How far a patient's toes may rise has to be set on each ankle of a walking exoskeleton, anywhere from 15 degrees to level. Your part is that adjustable stop.

All heights are from the ankle's axis. A vertical channel stands 25 mm in front of it, open below, with a 10.2 mm bore. From 52 to 74 mm it has an M12 thread, and at 74 mm it ends in the top face; nothing should stand above that. A hardened steel arm, 4 mm thick, swings with the foot. Its upper edge is straight, passes through the axis and comes up under the channel as the toes rise.

At worst 1000 N act at the ball of the foot, 140 mm ahead of the axis, which puts up to 5.6 kN on your part. The therapist has a flat screwdriver and hex keys. Sweat and cleaning fluid get in. 100 a year.

A long screw does it: thread at the top, where the driver reaches it, and a plain stem down to the arm.

The M12 thread is 12 mm long. The stem is 9.8 mm across and guided by the channel, because the arm meets it at a slant and pushes it sideways. At 5.6 kN it sees 74 MPa.

Its lower end is a shallow cone, sloped by 15 degrees down to a 4 mm tip. With the toes fully up, the arm's edge lies along the cone and not on a corner.

In that setting the tip is 7.2 mm above the axis and the screw's top 2 mm below the face. About four turns down bring the limit to level, with the thread still wholly in its hole. A slot of 1.8 × 2 mm takes the screwdriver.

A nylon patch on the thread, 6 mm long and midway along it, holds any setting. The screw has no preload and the arm knocks on it as the wearer walks, so without the patch it could creep round and shift the limit, by about 3.6 degrees a turn. The patch is fused on after hardening and ordered to drag with 1 to 4 Nm, which still lets the screwdriver turn it; a stock one for M12 may take over 10 Nm, too much for a hand. Each new setting wears it a little, so a screw that turns without drag is replaced.

It is turned in stainless 420 and hardened to 50 HRC, since the arm touches so little of it. With the limit at level the 4 mm tip alone bears the 5.6 kN, or about 450 MPa. With the toes fully up the arm touches the cone along a line of 3 mm, at a contact pressure of about 2000 MPa. At settings in between it meets only the tip's rim, with up to 5.2 kN. Such steel gives at about 5000 MPa, so the rim flattens until some 1 mm² bears; that takes about 0.05 mm and shifts the limit by 0.1 degrees.

The model, in build123d:

```python
"""Ankle stop. Turned down, it limits toes-up to anything from 15 to 0 degrees. The channel guides its stem, and at 15 degrees its cone lies along the arm's edge."""

from math import radians, tan
from build123d import *

BASE = (Align.CENTER, Align.CENTER, Align.MIN)
LEAD_IN = 0.5


def about(width, middle=0):
    return middle - width / 2, middle + width / 2


ANKLE_RANGE = (-25, 15)
CHANNEL_Y = 25
CHANNEL_THREAD = 12
STOP_STEM = 9.8
STOP_TIP = 4
STOP_TIP_Z = (CHANNEL_Y + STOP_TIP / 2) * tan(radians(ANKLE_RANGE[1]))
STOP_THREAD_Z = 60, 72


def disc(d, z0, z1, x=0, y=0, mode=Mode.ADD):
    with Locations((x, y, z0)):
        Cylinder(d / 2, z1 - z0, align=BASE, mode=mode)


def block(xs, ys, zs, mode=Mode.ADD):
    with Locations((min(xs), min(ys), min(zs))):
        Box(*[abs(b - a) for a, b in (xs, ys, zs)], align=Align.MIN, mode=mode)


def lead_in(piece, *rims, size=LEAD_IN):
    """Chamfers the round edges given as (diameter, z)."""
    round_edges = piece.edges().filter_by(GeomType.CIRCLE)
    chamfer([e for e in round_edges if any(abs(2 * e.radius - d) < 1e-3 and abs(e.arc_center.Z - z) < 1e-3 for d, z in rims)], size)


low, high = STOP_THREAD_Z
cone = (STOP_STEM - STOP_TIP) / 2 * tan(radians(ANKLE_RANGE[1]))
with BuildPart() as screw:
    with Locations((0, 0, STOP_TIP_Z)):
        Cone(STOP_TIP / 2, STOP_STEM / 2, cone, align=BASE)
    disc(STOP_STEM, STOP_TIP_Z + cone, low)
    disc(CHANNEL_THREAD, low, high)  # the nylon patch midway along the thread is not drawn
    lead_in(screw, (CHANNEL_THREAD, low), size=1)
    block(about(CHANNEL_THREAD), about(1.8), (high - 2, high), Mode.SUBTRACT)

result = screw.part
```
